Needed, 6,000 a year: the fixed magnet body of a spring-applied motor brake. A housing seat lies 30 mm behind its pole face, with a 71.9 mm hub entering the bore. On an 82 mm circle, three M6 screws at 90, 210 and 330 degrees and a 4 mm dowel at 270, 4 mm proud, hold it against 58 N m. A steel armature, 74 to 140 mm across, lies 0.15 mm before the pole face, 0.3 mm when worn. Six springs, 10 mm across, 22 mm long and 259 N each, push it away from a 127 mm circle; M6 guide screws enter at 30, 150 and 270 degrees on 129 mm. The coil, 93 to 113 mm across and 20.5 mm long, gives 440 ampere-turns at worst and must beat the springs. Leads enter at 90 degrees, 12 mm behind that face. The room is 142 mm across.

The body has to carry flux, so it is low-carbon steel, S235, turned from tube to save boring out the 72 mm middle. It is 140 mm across to match the armature.

A groove from radius 46 to 57 mm, 22 mm deep, takes the coil with room for potting. The inner pole then faces the armature with 2,350 mm². The 8 mm left behind the groove gives 2π × 46 × 8 = 2,310 mm², so flux isn't throttled there. At the worn gap, 440 ampere-turns drive about 2.8 mWb, 1.2 T in the inner pole, and pull with roughly 2,000 N, less what the steel takes, against the springs' 1,550 N.

The spring pockets, 10.5 mm wide and 21.85 mm deep, sit in the middle of the outer pole with 1.25 mm of wall on each side. Guide threads lie between them, and an 8 mm lead hole enters between two pockets. Zinc plating keeps off rust.

The part in FreeCAD (millimetres):

```python
"""Brake body."""

import math
import FreeCAD as App
import Part
from FreeCAD import Vector

BRAKE_SEAT = 166
REAR_HUB_D = 72
INNER_SCREW_R = 41
BRAKE_SCREW_AT, DOWEL_AT, DOWEL, DOWEL_PLAY = 90, 270, (4, 10), 0.2
BRAKE_PLUG_Z = 148
BRAKE_D = 140
BRAKE_L = 30
COIL_GROOVE = (46, 57)
COIL_DEEP = 22
LEAD_HOLE = 8
AIR_GAP = 0.15
POST_R = 64.5
POST_AT = 30
M6_THREAD = 12
SPRINGS = 6
SPRING_R = 63.5
SPRING_FITTED = 22
SPRING_POCKET = 10.5
BRAKE_Z = BRAKE_SEAT - BRAKE_L


def polar(r, angle, z=0):
    return Vector(r * math.cos(math.radians(angle)), r * math.sin(math.radians(angle)), z)


def circle_of(r, count, first=0):
    return [polar(r, first + 360 * k / count) for k in range(count)]


def profile(points):
    """A face in the XZ plane through (x, z) points."""
    corners = [Vector(x, 0, z) for x, z in points]
    return Part.Face(Part.makePolygon(corners + corners[:1]))


def band(inner, outer, start, end):
    return profile([(inner, start), (outer, start), (outer, end), (inner, end)])


def turned(face):
    return face.revolve(Vector(0, 0, 0), Vector(0, 0, 1), 360)


def tapped_hole(d, pitch, depth, plane):
    """A blind thread under a plane: the thread at its major diameter, then the tap drill and its point."""
    core, drilled = (d - pitch) / 2, depth + 3 * pitch
    hole = turned(profile([(0, 0), (d / 2, 0), (d / 2, -depth), (core, -depth), (core, -drilled), (0, -drilled - 0.36 * core)]))
    return hole.transformed(plane.toMatrix())


def tapped_holes(d, pitch, depth, plane, places):
    return [tapped_hole(d, pitch, depth, plane * App.Placement(p, App.Rotation())) for p in places]


bore, rim = REAR_HUB_D / 2, BRAKE_D / 2
front = App.Placement(Vector(0, 0, 0), App.Rotation(Vector(1, 0, 0), 180))  # faces -Z
back = App.Placement(Vector(0, 0, BRAKE_L), App.Rotation())

body = turned(profile([(bore, 0), (rim, 0), (rim, BRAKE_L - 1), (rim - 1, BRAKE_L), (bore + 0.8, BRAKE_L), (bore, BRAKE_L - 0.8)]))
body = body.cut(turned(band(*COIL_GROOVE, 0, COIL_DEEP)))

holes = [Part.makeCylinder(SPRING_POCKET / 2, SPRING_FITTED - AIR_GAP, p) for p in circle_of(SPRING_R, SPRINGS)]
holes.append(Part.makeCylinder((DOWEL[0] + DOWEL_PLAY) / 2, DOWEL[1] / 2, polar(INNER_SCREW_R, DOWEL_AT, BRAKE_L), Vector(0, 0, -1)))
holes += tapped_holes(6, 1, M6_THREAD, front, circle_of(POST_R, 3, -POST_AT))
holes += tapped_holes(6, 1, M6_THREAD, back, circle_of(INNER_SCREW_R, 3, BRAKE_SCREW_AT))
holes.append(Part.makeCylinder(LEAD_HOLE / 2, rim, Vector(0, sum(COIL_GROOVE) / 2, BRAKE_PLUG_Z - BRAKE_Z), Vector(0, 1, 0)))
for hole in holes:
    body = body.cut(hole)

result = body.removeSplitter()
Part.show(result)
```
